Four of these carry a drone's camera and its mount, 15 g together, above the main plate. They must keep propeller shake out of the picture: at hover the plate shakes at 483 Hz, and no more than a tenth may reach the camera.

Each one joins two parallel sheets, both 2 mm thick with a 3 mm hole on the same axis, and 4.5 mm apart face to face. The lower sheet is metal, the upper one plastic. There is room for 2 mm beyond each sheet and for 8 mm across between them. It must go in without tools or extra parts, stay in during rough handling, and allow about 1 mm of movement up and down. We use 16,000 a year.

To pass a tenth of the shake, the camera must bounce well below 483 / √11 = 146 Hz. That allows about 3 N/mm per damper, so I aim lower.

A solid ball of soft silicone would be near 1.2 MPa x 26 mm² / 4.5 mm = 7 N/mm. I make it hollow instead: 6.4 mm across with a 0.6 mm wall, in 30 Shore A silicone. I estimate 1.2 N/mm, which gives √(4 x 1,200 / 0.015) / 2π = 90 Hz and passes about 1/28. Stiffness is to be measured.

At each end a 3 mm neck, 2 mm long, fills the sheet's hole, and a 5 mm head locks behind it. The heads squeeze through the holes when pulled, and their outer edges are rounded.

The damper is pressed in a mould round a core with a bulb. That core has to leave through a neck, so the lower bore is 1.8 mm and the upper one 1.3 mm.

The part in FreeCAD (millimetres):

```python
"""Damper."""

import math
import FreeCAD as App
import Part
from FreeCAD import Vector

PLATE_T = 2
DAMPER_BALL, DAMPER_NECK, DAMPER_HEAD, DAMPER_HEAD_H, DAMPER_BORE, DAMPER_GAP = 6.4, 3, 5, 1.5, 1.3, 4.5
DAMPER_WALL = 0.6
DAMPER_MOUTH = 1.8


def arc(*points):
    """The edge of an arc through three (x, z) points."""
    return Part.Arc(*[Vector(x, 0, z) for x, z in points]).toShape()


def polyline(*points):
    """The straight edges along (x, z) points."""
    return Part.makePolygon([Vector(x, 0, z) for x, z in points]).Edges


def turned(edges):
    """The solid of a closed profile, its edges given end to end, turned about the Z axis."""
    face = Part.Face(Part.Wire(edges))
    return face.revolve(Vector(0, 0, 0), Vector(0, 0, 1), 360)


def damper_room():
    """The hollow in the ball, and the bores of the two necks; the lower one is wider, as the mould's core leaves by it."""
    half, end = DAMPER_GAP / 2 - DAMPER_WALL, DAMPER_GAP / 2 + PLATE_T + DAMPER_HEAD_H
    shoulder = DAMPER_HEAD / 2 - DAMPER_WALL
    edges = [arc((shoulder, -half), (DAMPER_BALL / 2 - DAMPER_WALL, 0), (shoulder, half))]
    edges += polyline((shoulder, half), (DAMPER_BORE / 2, half + 0.2), (DAMPER_BORE / 2, end), (0, end), (0, -end),
                      (DAMPER_MOUTH / 2, -end), (DAMPER_MOUTH / 2, -half - 0.2), (shoulder, -half))
    return turned(edges)


half, neck, head = DAMPER_GAP / 2, DAMPER_NECK / 2, DAMPER_HEAD / 2
end = half + PLATE_T + DAMPER_HEAD_H
r = 0.4  # rounding of the heads' outer rims
bulge = r * (1 - math.sqrt(0.5))

section = [arc((head - 0.2, -half), (DAMPER_BALL / 2, 0), (head - 0.2, half))]
section += polyline((head - 0.2, half), (neck, half), (neck, half + PLATE_T), (head, half + PLATE_T), (head, end - r))
section.append(arc((head, end - r), (head - bulge, end - bulge), (head - r, end)))
section += polyline((head - r, end), (0, end), (0, -end), (head - r, -end))
section.append(arc((head - r, -end), (head - bulge, -end + bulge), (head, -end + r)))
section += polyline((head, -end + r), (head, -half - PLATE_T), (neck, -half - PLATE_T), (neck, -half), (head - 0.2, -half))

damper = turned(section).cut(damper_room())

result = damper
Part.show(result)
```
